At the foot of a crawler's scissor lift, each driven arm runs along a slot in a fixed rail. Needed is the piece between the arm's stub axle and the slot.

- Stub axle and cap, both stainless, measured from the arm's face: 15 mm diameter up to 10 mm, then 7.96 mm up to a 15 mm cap at 16.6 mm.
- Rail: stainless plate from 12 to 16 mm, with a slot 11.2 mm wide.
- Travel: 152 mm, in about 24 s.
- Load: up to 70 N, or 140 N if one side carries everything.
- The arms are welded frames, so their spacing scatters by some tenths of a millimetre.
- The arm must not rub on the rail.
- Sewage and grit; greased only at service.
- 240 a year.

Stainless sliding on stainless galls, so the moving piece is phosphor bronze. It is turned and reamed in one chucking to keep bore and outside concentric. A 5 µm nickel coat covers the outside, with the bore masked.

The running part is 10.94 mm in diameter, 0.26 mm under the slot width, so it rolls on one edge without jamming on the other. A 15 mm collar stands between the stub's shoulder and the rail and takes the contact when the arm is pushed towards the rail. When the arm is pulled the other way, the cap meets the rail's outer face after 0.6 mm and slides on it, and the roller cannot prevent that. A stainless cap would gall there, so the cap's designer is asked to make both foot caps from phosphor bronze instead, in the same size: a 15 mm head, 2.9 mm thick, on an M5 stem. Bronze then slides on both faces of the rail, and the roller fits these caps as it is.

The roller is 5.6 mm long in a space of 6.6 mm. That 1 mm is not the room for the scatter of the welded frame: an arm can stand 0.7 mm nearer to the rail before the 1.3 mm collar is pinched, and 0.6 mm farther off before the cap touches. That is enough for some tenths. Even with 140 N on one side, the bore, 5 mm long between its chamfers, sees only 140 / (8 × 5.0) = 3.5 MPa, so wear and grit matter here more than strength.

CAD program (OpenSCAD, mm):

```openscad
// Long roller.

$fn = 96;

PLATE_T = 4;
INNER_X = 32;
RAIL_X = 48;

LONG_GRIP = RAIL_X - INNER_X;
STUB_BUSH = 10.5;  // the roller starts 0.1 beyond this, and has 1.0 of end play on the stub

// A bronze roller whose collar keeps the arm off the plate.
module roller_profile(start, grip) {
    bore_r = 4;
    collar_r = 7.5;
    body_r = 5.47;
    chamfer = 0.3;
    bottom = start + 0.1;
    shoulder = grip - PLATE_T - 0.1;
    top = grip + 0.2;

    polygon([
        [bore_r, bottom + chamfer],
        [bore_r + chamfer, bottom],
        [collar_r - chamfer, bottom],
        [collar_r, bottom + chamfer],
        [collar_r, shoulder],
        [body_r, shoulder],
        [body_r, top - chamfer],
        [body_r - chamfer, top],
        [bore_r + chamfer, top],
        [bore_r, top - chamfer]
    ]);
}

rotate_extrude()
    roller_profile(STUB_BUSH, LONG_GRIP);
```
